Robot joint housing; it holds one drive and carries the next link at right angles. z runs along the joint's axis from its coupling face.

- Gear and motor flange: 142 mm across, z = 32 to 63, held by twelve M5 screws on a 132 mm circle that reach z = 72.
- Output side: lip seal 142 mm across, pressed in at z = 12.5 to 16.5; slide ring 150 mm across, z = 12 to 13, on a 146 mm shoulder, between the housing and the output flange's cover band. A 4 mm notch opposite the link, and one in the output flange, take the gauge for the joint's zero.
- Motor: 122 mm across, to z = 110. Electronics: a board 132 mm across, to z = 127, notched where it passes the cap's bosses; plugs, cooling plate and wires stand above it, to z = 149.
- Next link: face 86 mm from the axis, centred at z = 90; pilot 115.9 mm across and 8 mm long; twelve M5 on a 133 mm circle, 10 mm deep; two radial M6 screws 4.8 mm behind the face. Wires cross into it.
- Cap: 150 mm across, on a rim that rises 13 degrees toward the link and crosses the axis at z = 149.7; skirt 142.7 mm across; three M3 screws at radius 68, at 60, 180 and 300 degrees from the link.

Torque up to 420 N m; splashes; 60 a year.

A hollow T with a narrow mouth suits a casting: milled from solid, most of the block would become chips. At 60 a year a sand mould with one core is enough, in A356.

The barrel is 150 mm across with 4.5 mm walls, 4 mm round the gear, and 3.5 mm at the cap's bore and where the gear's wall faces the hollow of the branch. In torsion 420 N m gives 420,000 / (2 x 16,600 x 3.5) = 3.6 MPa; the opening to the branch raises that, so an 8 mm fillet blends the two.

Inside, a ledge from z = 63 to 76 stops the motor flange and takes the twelve M5 threads. Above it eight ribs stiffen the barrel where the branch leaves room. The branch ends in a flange 16 mm thick, deep enough for blind M5 threads, so that no water follows those screws. The two radial M6 holes do run through to the pilot; their screws go in with thread locker, which seals them.

Machining is kept to seats and threads, chiefly the 142 mm gear bore, the 116 mm pilot, the slanted rim and the cap's bore. The cap's screws go into cast bosses on the wall. Paint covers the rest.

The model, in FreeCAD:

```python
"""Large housing."""

import math
import FreeCAD as App
import Part
from FreeCAD import Vector

PITCH = {3: 0.5, 5: 0.8}
CORE = {3: 2.5, 5: 4.2}
PORT_ROOM = 0.5
PORT_STEP = 2
SLIDE_RING = 1
NOTCH_D, NOTCH_OUT, NOTCH_H = 4, 0.5, 4  # a gauge in the notches of flange and housing finds an axis' zero again
WALL, RIB = 4.5, 4
CAP_SLANT = 13
CAP_PILOT = 3.5
CAP_SKIRT = (2, 3)
PILOT_STEP = 80
PILOT_CUTTER = 16
CAP_SCREWS = (60, 180, 300)
CAP_SCREW_IN = 7
CAP_GRIP = 6
CAP_BOSS = (3.75, 10)
GREASE_WALL = 2
SEAL_W = 4
CAN_END = 9.5
BOARD_LIFT = 15

# coupling ring
r, band, m, grip, count, bolt_r = 75, 13, 5, 10, 12, 66.5
port, pilot, lock, lock_z, lock_angle = 58, 8, (6, 16), 4.8, 90

# joint
centre, branch, branch_r, blend, flange_t, crown = 90, 86, 74, 8, 16, 84
ribs = (75, 105, 135, 165, 195, 225, 255, 285)
gear_r, gear_bolt_r, bolts = 71, 66, 12
spline_w, race_w, brim_t, can_t, ledge_t = 14, 25, 3, 5, 13
motor_r, stack_w, winding = 57.5, 25, 6.5

# heights along the axis, from the coupling face (z = 0) toward the cap
hub = band + SEAL_W - 1  # the output flange meets the circular spline
race = hub + spline_w  # the output bearing begins
brim = race + race_w  # the flexspline's brim begins
can = brim + brim_t
shoulder = can + can_t
ledge = shoulder + ledge_t
stack = can + GREASE_WALL + 1 + winding
stack_top = stack + stack_w
rear = stack_top + winding + 1.5
can_top = rear + CAN_END
board = can_top + BOARD_LIFT
top = centre + crown
slope = math.tan(math.radians(CAP_SLANT))
parting = centre + r + 2 - r * slope  # on the axis
can_r = motor_r + 3.5

ORIGIN = Vector(0, 0, 0)
Z = Vector(0, 0, 1)
BRANCH_PLACE = App.Placement(Vector(branch, 0, centre), App.Rotation(Vector(1, 0, 1), 180))  # Z points out of the branch


def polar(r, angle, z=0):
    return Vector(r * math.cos(math.radians(angle)), r * math.sin(math.radians(angle)), z)


def half_section(profile):
    """A turned profile, ready to revolve about Z."""
    points = [Vector(x, 0, z) for x, z in profile]
    return Part.Face(Part.makePolygon(points + points[:1]))


def turned(profile):
    return half_section(profile).revolve(ORIGIN, Z, 360)


def slab(corners, width):
    """A polygon of (x, z), with its width centred on the XZ plane."""
    return half_section(corners).extrude(Vector(0, width, 0)).translated(Vector(0, -width / 2, 0))


def placed(shape, place):
    return shape.transformed(place.toMatrix())


def band_section(inner, outer, z0, z1):
    return [(inner, z0), (outer, z0), (outer, z1), (inner, z1)]


def blind_thread(m, grip):
    """A tapped hole down from z = 0 for a screw that goes in by grip, with its run-out and drill point."""
    thread, core = grip + 1.5 * PITCH[m], CORE[m] / 2
    drilled = thread + 2 * PITCH[m]
    return turned([(0, 0), (m / 2, 0), (m / 2, -thread), (core, -thread), (core, -drilled),
                   (0, -drilled - core * math.tan(math.radians(20)))])


def circle_of(r, angles, z=0):
    return [App.Placement(polar(r, a, z), App.Rotation(Z, a)) for a in angles]


def evenly(count, shift=0.5):
    return [(k + shift) * 360 / count for k in range(count)]


def lock_threads():
    """On the axes of the alignment screws, looking outward."""
    return [Part.makeCylinder(lock[0] / 2, r - port + 3, polar(port - 1, a, -lock_z), polar(1, a))
            for a in (lock_angle, lock_angle + 180)]


def port_cut():
    """Pilot bore and ring of threads in the face z = 0 that a keyhole flange is bolted to."""
    depth = pilot + PORT_ROOM
    bore = turned([(0, 0), (port + 0.4, 0), (port, -0.4), (port, -depth), (0, -depth)])
    thread = blind_thread(m, grip)
    return [bore] + [placed(thread, p) for p in circle_of(bolt_r, evenly(count))] + lock_threads()


def housing_skin():
    """Barrel and branch with their blend, running on past all three faces."""
    barrel = Part.makeCylinder(r, top + 60, Vector(0, 0, -20)).rotated(ORIGIN, Z, 180)
    arm = placed(Part.makeCylinder(branch_r, branch + 20, Vector(0, 0, -branch)), BRANCH_PLACE)
    skin = barrel.fuse(arm)
    return skin.makeFillet(blend, [e for e in skin.Edges if not isinstance(e.Curve, (Part.Circle, Part.Line))])


def pilot_floor(angle):
    """The pilot of the cap is bored deeper on the low side of the slanted rim, beyond PILOT_STEP."""
    lowest = 180 if PILOT_STEP < angle < 360 - PILOT_STEP else PILOT_STEP
    return round(parting + polar(r, lowest).x * slope - CAP_SKIRT[1] - 0.5, 1)


def cap_bolts():
    """On the bosses' tops; x points outward."""
    return [App.Placement(polar(r - CAP_SCREW_IN, a, pilot_floor(a)), App.Rotation(Z, a)) for a in CAP_SCREWS]


def cap_boss():
    """It hangs on the barrel's wall, and runs out into it below."""
    r, high = CAP_BOSS
    slot = Part.Wire([
        Part.Arc(Vector(0, r, 0), Vector(-r, 0, 0), Vector(0, -r, 0)).toShape(),
        Part.LineSegment(Vector(0, -r, 0), Vector(r, -r, 0)).toShape(),
        Part.Arc(Vector(r, -r, 0), Vector(2 * r, 0, 0), Vector(r, r, 0)).toShape(),
        Part.LineSegment(Vector(r, r, 0), Vector(0, r, 0)).toShape(),
    ])
    boss = Part.Face(slot).extrude(Vector(0, 0, -high - 2 * r))
    return boss.common(slab([(-r - 1, 1), (-r - 1, 1 - high), (3 * r, -high - 4 * r), (3 * r, 1)], 4 * r))


def cap_pilot():
    outer = r - CAP_PILOT
    inner, middle = outer - PILOT_CUTTER, outer - PILOT_CUTTER / 2
    start, end = PILOT_STEP, 360 - PILOT_STEP
    low, high = pilot_floor(180), pilot_floor(0)
    slot = Part.Wire([
        Part.Arc(polar(outer, start), polar(outer, 180), polar(outer, end)).toShape(),
        Part.Arc(polar(outer, end), polar(middle, end) + polar(PILOT_CUTTER / 2, end + 90), polar(inner, end)).toShape(),
        Part.Arc(polar(inner, end), polar(inner, 180), polar(inner, start)).toShape(),
        Part.Arc(polar(inner, start), polar(middle, start) + polar(PILOT_CUTTER / 2, start - 90), polar(outer, start)).toShape(),
    ])
    step = Part.Face(slot).extrude(Vector(0, 0, high - low)).translated(Vector(0, 0, low))
    return step.fuse(Part.makeCylinder(outer, crown, Vector(0, 0, high))).removeSplitter()


def housing_room(past=15):
    """The hollow of barrel and branch."""
    inner, mouth = r - WALL, port - PORT_STEP
    wide = branch_r - WALL - 0.5
    room = placed(turned([(0, past), (mouth, past), (mouth, -flange_t), (wide, -flange_t),
                          (wide, 10 - branch), (0, 10 - branch)]), BRANCH_PLACE)
    room = room.cut(Part.makeCylinder(r - 0.5, ledge).rotated(ORIGIN, Z, 180))
    barrel = [(0, -past), (gear_r, -past), (gear_r, shoulder), (can_r + 0.7, shoulder),
              (can_r + 0.7, ledge), (inner, ledge), (inner, top + past), (0, top + past)]
    room = room.fuse(turned(barrel).rotated(ORIGIN, Z, 180)).removeSplitter()
    rib_top = min(board, parting - r / 4) - 3
    rib = slab([(inner + 1, ledge - 1), (inner + 1, rib_top), (inner - 2, rib_top), (inner - 6, ledge - 1)], RIB)
    room = room.cut([rib.rotated(ORIGIN, Z, angle) for angle in ribs])
    boss = cap_boss()
    return room.cut([placed(boss, p) for p in cap_bolts()])


# between the coupling face, the branch's face and the slanted rim
limits = slab([(-2 * r, band - SLIDE_RING), (branch, band - SLIDE_RING),
               (branch, parting + branch * slope), (-2 * r, parting - 2 * r * slope)], 4 * r)
housing = housing_skin().common(limits)
housing = housing.cut(housing_room())
housing = housing.cut(cap_pilot())
cap_thread = blind_thread(3, CAP_GRIP)
housing = housing.cut([placed(cap_thread, p) for p in cap_bolts()])
housing = housing.cut(turned(band_section(r - 2, 2 * r, 0, band)))  # seat of the slide ring
housing = housing.cut(Part.makeCone(gear_r + 0.4, gear_r - 0.6, 1, Vector(0, 0, band - SLIDE_RING)))  # lead-in for gear and seal
housing = housing.cut([placed(tool, BRANCH_PLACE) for tool in port_cut()])
housing = housing.cut([Part.makeCylinder(m / 2, ledge_t, polar(gear_bolt_r, a, shoulder)) for a in evenly(bolts, 0)])
housing = housing.cut(Part.makeCylinder(NOTCH_D / 2, NOTCH_H, Vector(-r - NOTCH_OUT, 0, band)))

result = housing.removeSplitter()
Part.show(result)
```
